- Joins a carbon foot spring to the alignment pyramid above it, in a prosthetic leg for a 125 kg wearer. Datum: top face, on the leg's axis; x forward.
- Pyramid: flat underside 37 mm across, with a 16 mm stem, 12 mm long and tapped M10 from below. Two 3 × 8 mm dowel pins on a 25 mm circle, left and right, stand 2.5 mm into it.
- Foot spring: 8 mm thick, 38 mm wide, its flat rear face upright at x 20. Two M8 × 20 bolts from the front, 22 and 39 mm below datum.
- Room at the top, inside the sock: 24 mm behind, 22 mm to each side.
- Load: 1,230 N, at worst 125 mm ahead of the axis.
- Sweat and damp; 1,000 a year.

At the spring's face the load has a 105 mm lever: 129 N m. The spring pivots on its upper edge, 10 mm below datum, so the lower bolt carries about 3.8 kN. That calls for real thread depth, and a block of 7075, milled from bar, gives the M8 bolts 12 mm.

The pyramid is drawn down by an M10 bolt through the whole 48 mm height; such a long bolt keeps its preload. At 40 kN, with 17 mm of block behind the axis, it would take 680 N m to lift the pyramid. The 16 mm bore centres the stem and two pressed dowels stop it turning. The M8 bolts end at x 8, 3 mm short of the M10 bolt.

In plan it is 37 × 38 mm, with 13 mm rear corners to fit the sock. The lower back is cut away on a slope, and the block is anodised.

The model, in FreeCAD:

```python
"""Ankle block."""

import math
import FreeCAD as App
import Part
from FreeCAD import Vector

LEAD_IN = 0.5
DOWEL_L = 8
DOWEL_SEAT = 2.98
STEM_D = 16
STEM_L = 12
STEM_WAY = 10.5
STEM_DOWEL_PCD, DOWEL_PROUD = 25, 2.5  # two dowels keep its faces square to the foot
ANKLE_BACK, ANKLE_FRONT, ANKLE_W, ANKLE_H, ANKLE_R, ANKLE_SLOPE_X, ANKLE_SLOPE_Z = -17, 20, 38, 48, 13, -11, -16
KEEL_BOLTS = (-22, -39)


def point_length(d):
    return d / 2 / math.tan(math.radians(59))


def drilled(at, along, d, depth):
    """A hole from at, with the drill's point beyond its depth."""
    hole = Part.makeCylinder(d / 2, depth, at, along)
    return hole.fuse(Part.makeCone(d / 2, 0, point_length(d), at + along * depth, along))


def bored(at, along, d, depth):
    return Part.makeCylinder(d / 2, depth, at, along)


def upright_edges(shape, x):
    """The vertical edges of the block at x."""
    return [e for e in shape.Edges
            if abs(e.CenterOfMass.x - x) < 1e-4 and abs(e.CenterOfMass.z + ANKLE_H / 2) < 1e-4]


r, floor = STEM_D / 2, -STEM_L - 0.3
down = Vector(0, 0, -1)

block = Part.makeBox(ANKLE_FRONT - ANKLE_BACK, ANKLE_W, ANKLE_H, Vector(ANKLE_BACK, -ANKLE_W / 2, -ANKLE_H))
block = block.makeFillet(ANKLE_R, upright_edges(block, ANKLE_BACK))
block = block.makeFillet(3, upright_edges(block, ANKLE_FRONT))

outline = [(ANKLE_BACK, ANKLE_SLOPE_Z), (ANKLE_BACK - 1, ANKLE_SLOPE_Z), (ANKLE_BACK - 1, -ANKLE_H), (ANKLE_SLOPE_X, -ANKLE_H)]
points = [Vector(x, -ANKLE_W, z) for x, z in outline]
slope = Part.Face(Part.makePolygon(points + points[:1])).extrude(Vector(0, 2 * ANKLE_W, 0))
block = block.cut(slope)

block = block.cut(Part.makeCone(r + LEAD_IN, r, LEAD_IN, Vector(0, 0, 0), down))
block = block.cut(Part.makeCylinder(r, -floor - LEAD_IN, Vector(0, 0, -LEAD_IN), down))
block = block.cut(bored(Vector(0, 0, 0), down, STEM_WAY, ANKLE_H))

for y in (STEM_DOWEL_PCD / 2, -STEM_DOWEL_PCD / 2):
    block = block.cut(drilled(Vector(0, y, 0), down, DOWEL_SEAT, DOWEL_L - DOWEL_PROUD + 0.7))
for z in KEEL_BOLTS:
    block = block.cut(bored(Vector(0, 0, z), Vector(1, 0, 0), 8, ANKLE_FRONT))

result = block.removeSplitter()
Part.show(result)
```
